A toy robot carries a rocket on each flank. Each is made of two shells that the factory cements together, and you are designing the outward one. The same piece must serve left and right, so we need 200,000 a year.

The inner shell plugs into the body and carries the rocket. The two meet on a flat upright plane through the rocket's axis. Measured along that axis from the middle between its body pegs, the inner shell has two 2 mm holes, 15.5 mm toward the nose and 16 mm toward the tail, at least 5 mm deep. Its hull is round about the axis and runs from 25.6 mm toward the nose to 27.3 mm toward the tail. Yours must meet its edge all along: the radius is 8.9 mm at the middle, 7.2 mm at 19.8 mm toward the nose, and 5.1 and 2.8 mm at 20 and 27 mm toward the tail. It carries one tail fin, pointing to the body; the other three are yours, and two of them lie in the joint plane.

The moving track passes 17 mm below the axis, and nothing may stand more than 16 mm out from the joint. It has no load but handling and falls.

Since one piece serves both flanks, the shell is the same above and below its axis; turned half round, it fits the other side.

It is injection moulded in ABS, with a 1 mm skin over a hollow hull. The mould opens square to the joint, so at the nose nothing may stand ahead of what lies nearer the axis. The rim round the small button there lies 0.1 mm behind the button's foot; 0.3 mm further forward it would leave a groove 0.2 mm deep, in which the mould catches. I ask the inner shell's designer to draw that shell's rim back by the same 0.3 mm, so that it too leaves its mould and the two noses meet. The hull is 53 mm long, and with its raised bands it reaches a radius of 9.2 mm, well clear of the track at 17 mm. The fins go no further out than that, so they do not catch first in a fall.

Two fins lie in the joint plane. Split there, each would be two 0.9 mm slivers to cement. I make both whole on this shell, 1.8 mm thick, with one face in the joint plane. Centred on that plane, only the outward half of each would join this shell, by a root 0.9 mm thick and 11 mm long. Pushed outward at the tip, 5 mm from the root, it would yield (ABS, 40 MPa) at 40 × 11 × 0.9² / 6 / 5 = 12 N, which a child's finger easily gives. With its whole thickness on this shell, the root yields at 40 × 11 × 1.8² / 6 / 5 = 48 N. The third fin points outward.

Two 1.8 mm pegs, 2 mm high, enter the 2 mm holes and set the shells while the cement dries.

The part in build123d (millimetres):

```python
"""Rocket outer. x runs from the middle between the body pegs toward the tail, z from the joint toward the body: the finished shell lies below z = 0, and only its pegs stand above."""

import math
from build123d import *

THIN = 1.1  # from the nose's cap in to its button, on the radius
SKIN = 1  # of small pieces, where the melt has not far to run
DRAFT = 1
LEAD = 0.3  # lead-in of pegs and bores
GAP = 0.1  # added to each side of the outward fin at the joint, from where it narrows by the draft
PLAY = 0.2  # of the pegs in their holes, on the diameter; also a small step at nose and tail
ROCKET_TAIL = 27
ROCKET_NOSE = -25.6
ROCKET_HULL = [(ROCKET_TAIL, 2.8), (20, 5.1), (10, 7.7), (0, 8.9), (-7.6, 8.9), (-14, 8.3), (-19.8, 7.2)]  # along, radius
ROCKET_BAND, ROCKET_CAP = -8, (-24.6, 4.1)
FIN_R, FIN_T, FIN_ROOT, FIN_TIP = 9.2, 1.8, 14.5, 20.5
ROCKET_PINS, ROCKET_PIN = [(-15.5, 0), (16, 0)], 2
SUB = Mode.SUBTRACT
ON_FLOOR = (Align.CENTER, Align.CENTER, Align.MIN)


def outline(*points, mode=Mode.ADD):
    Polygon(*points, align=None, mode=mode)


def between(x0, x1, y0, y1, mode=Mode.ADD):
    with Locations(((x0 + x1) / 2, (y0 + y1) / 2)):
        Rectangle(abs(x1 - x0), abs(y1 - y0), mode=mode)


def circles(spots, d, mode=Mode.ADD):
    with Locations(*spots):
        Circle(d / 2, mode=mode)


def drafted(amount, angle=DRAFT, mode=Mode.ADD):
    """Extrudes the last level sketch up or down, narrowing by the draft."""
    solids = []
    for prism in extrude(amount=amount, mode=Mode.PRIVATE).solids():
        start = prism.vertices().sort_by(Axis.Z)[0 if amount > 0 else -1].Z
        sides = [face for face in prism.faces() if abs(face.normal_at().Z) < 0.5]
        solids.append(prism.draft(sides, Plane((0, 0, start), z_dir=(0, 0, amount)), angle))
    add(Compound(solids), mode=mode)


def rounds(spots, d, z0, z1, angle=0, mode=Mode.ADD):
    """A round boss or hole at each spot, d across at z0."""
    with Locations(*[Plane((x, y, z0), x_dir=(1, 0, 0), z_dir=(0, 0, z1 - z0)) for x, y in spots]):
        if angle:
            Cone(d / 2, d / 2 - abs(z1 - z0) * math.tan(math.radians(angle)), abs(z1 - z0), align=ON_FLOOR, mode=mode)
        else:
            Cylinder(d / 2, abs(z1 - z0), align=ON_FLOOR, mode=mode)


def pegs(spots, d, z0, z1):
    """Pegs from z0 to z1, with a lead-in at the tip."""
    neck = z1 - math.copysign(LEAD, z1 - z0)
    rounds(spots, d, z0, neck)
    rounds(spots, d, neck, z1, 40)


def fin():
    with BuildSketch(mode=Mode.PRIVATE) as blade:
        outline((FIN_ROOT, 5), (ROCKET_TAIL - PLAY, 2), (ROCKET_TAIL - 0.5, FIN_R), (FIN_TIP, FIN_R))
        fillet(blade.vertices().group_by(Axis.Y)[-1], 0.8)
    return blade.sketch


def rocket_half(boss):
    """x along the robot, y up; the half above z = 0."""
    shoulder = ROCKET_HULL[-1]
    with BuildPart(mode=Mode.PRIVATE) as half:
        with BuildSketch():
            with BuildLine():
                Spline(*ROCKET_HULL)
                step = (shoulder[0], shoulder[1] - LEAD)
                Line(shoulder, step)
                RadiusArc(step, ROCKET_CAP, -7)
                button = (ROCKET_CAP[0] - PLAY, ROCKET_CAP[1] - THIN)
                Polyline(ROCKET_CAP, (ROCKET_CAP[0] - 0.1, ROCKET_CAP[1] - 0.4), button)  # the rim lies behind the button's foot, so the mould comes free
                RadiusArc(button, (ROCKET_NOSE, 0), -6.2)
                Polyline((ROCKET_NOSE, 0), (ROCKET_TAIL + LEAD, 0), (ROCKET_TAIL + LEAD, 1.8), ROCKET_HULL[0])
            make_face()
            circles([(ROCKET_BAND + 0.5, ROCKET_HULL[4][1] - 0.3), (shoulder[0] - 0.1, shoulder[1] - 0.45)], 1.2)  # beads round the waist and the nose
            circles([(ROCKET_BAND - 0.5, ROCKET_HULL[4][1] - 0.25)], 0.8)
        revolve(axis=Axis.X, revolution_arc=180)
        with BuildPart():
            with BuildSketch(Plane.XZ):
                add(fin())
            extrude(amount=FIN_T, both=True)
            with BuildSketch():
                between(0, 2 * ROCKET_TAIL, -FIN_T / 2 - GAP, FIN_T / 2 + GAP)
            drafted(FIN_R + 1, mode=Mode.INTERSECT)
        with BuildPart(mode=SUB):  # the hollow, with two bosses left standing in it
            with BuildSketch():
                with BuildLine():
                    wall = [(x, r - SKIN) for x, r in ROCKET_HULL[1:]]
                    Spline(*wall)
                    Polyline(wall[-1], (ROCKET_CAP[0] + 1.3, 2.6), (ROCKET_CAP[0] + 1, 0), (ROCKET_TAIL - 2, 0), (ROCKET_TAIL - 2.2, 1.8), wall[0])
                make_face()
            revolve(axis=Axis.X, revolution_arc=180)
            rounds(ROCKET_PINS, boss, 0, FIN_R, -DRAFT, SUB)
    return half.part


with BuildPart() as rocket:
    add(rocket_half(ROCKET_PIN + 0.4).mirror(Plane.XY))
    with BuildSketch():  # both fins at the seam stand whole on this half, rooted deep enough in the skin to meet the round hull over their whole thickness
        add(fin())
        with BuildLine():
            flank = Spline(*[(x, r - 0.8) for x, r in ROCKET_HULL])
            Polyline(flank @ 1, ((flank @ 1).X, 0), (ROCKET_TAIL, 0), flank @ 0)
        make_face(mode=SUB)
        mirror(about=Plane.XZ)
    extrude(amount=-FIN_T, dir=(0, 0, 1))
    pegs(ROCKET_PINS, ROCKET_PIN - PLAY, 0, 2)

result = rocket.part
```
